The back of an electrical housing needs closing, with a fan in it. Heights are from the floor, widths from the housing's centre line. The opening inside the covers is 502 mm wide, its roof is at 678 mm, and 45° bevels start 219 mm either side of centre. Keep at least 20 mm off the floor.

Behind the panel stands a steel rib with M5 threads 230 mm either side of centre, at heights 110, 350 and 590; its rear face lies 2 mm inside the covers' ends, and the panel should finish flush with those. An opening in the rib, 410 mm wide and from 70 to 615 in height, lets the fan through. The panel is earthed through the rib, which is left bare round its threads. The fan is a 120 mm square axial type, 25 mm thick, 160 g, with holes on a 105 mm square, centred at height 420. Its blades start 3.5 mm behind the panel's inner face. Nobody may get a finger into it. Expect knocks from wheelchairs. One per machine, 40 machines a year.

Flush with the cover ends and resting on the rib means 2 mm thick, and nothing here needs a bend. It is a flat 5052 blank, laser-cut and powder-coated. On the inner face a 15 mm circle round each screw hole is masked and stays bare, to earth the panel through the rib.

The outline is 500 mm wide and runs from 26 to 677.7 mm height, with bevelled top corners. That leaves 1 mm at each side and 0.3 mm under the roof. Six 6 mm holes give the M5 screws some play.

The fan guard is cut in the same pass, which saves a bought grille. 301 round holes of 4 mm, staggered at 6 mm pitch, fill a circle of 112 mm and leave some 38 cm² open. Slots 5 mm wide with 3 mm bars between them would leave some 60 cm², but they are not a safe guard. The blades turn 5.5 mm behind the outer face, where ISO 13857 asks for 10 mm behind a 5 mm slot. The longest bars, 110 mm long and 3 x 2 mm in section, would bend for good at about 28 N each, so a wheelchair could push them into the fan. The round holes need only 2 mm to the blades, and the sheet between them takes several hundred newtons. Four 4.5 mm holes on the 105 mm square hold the fan.

CAD program (CadQuery, mm):

```python
"""Left rear panel."""

import cadquery as cq

SKIN = 2
HEM, TOP = 26, 680
FACET = 35
REAR_SCREWS = [(x, z) for x in (-230, 230) for z in (110, 350, 590)]
FAN_PITCH = 105
FAN_Z = 420
GUARD, GUARD_HOLE, GUARD_PITCH = 112, 4, 6  # round holes up to 4 need 2 to the blades, ISO 13857; there are 5.5
RIB_HALF = 250


def rib_outline(bottom, top):
    """A cross-section of the housing, clear of the top cover's facets and lips."""
    flat = RIB_HALF - FACET
    return [(-RIB_HALF, bottom), (RIB_HALF, bottom), (RIB_HALF, top - FACET), (flat, top), (-flat, top), (-RIB_HALF, top - FACET)]


guard = [(GUARD_PITCH * (i + j / 2), GUARD_PITCH * j * 0.75 ** 0.5) for i in range(-10, 11) for j in range(-10, 11)
         if GUARD_PITCH * (i * i + i * j + j * j) ** 0.5 <= (GUARD - GUARD_HOLE) / 2]  # staggered rows, within the circle

result = (
    cq.Workplane("XY")
    .polyline(rib_outline(HEM, TOP - SKIN - 0.3)).close()
    .extrude(SKIN)
    .edges("|Z").fillet(12)
    .pushPoints(REAR_SCREWS).circle(6 / 2).cutBlind(SKIN)
    .center(0, FAN_Z)
    .rarray(FAN_PITCH, FAN_PITCH, 2, 2).circle(4.5 / 2).cutBlind(SKIN)
    .pushPoints(guard).circle(GUARD_HOLE / 2).cutBlind(SKIN)
)
```
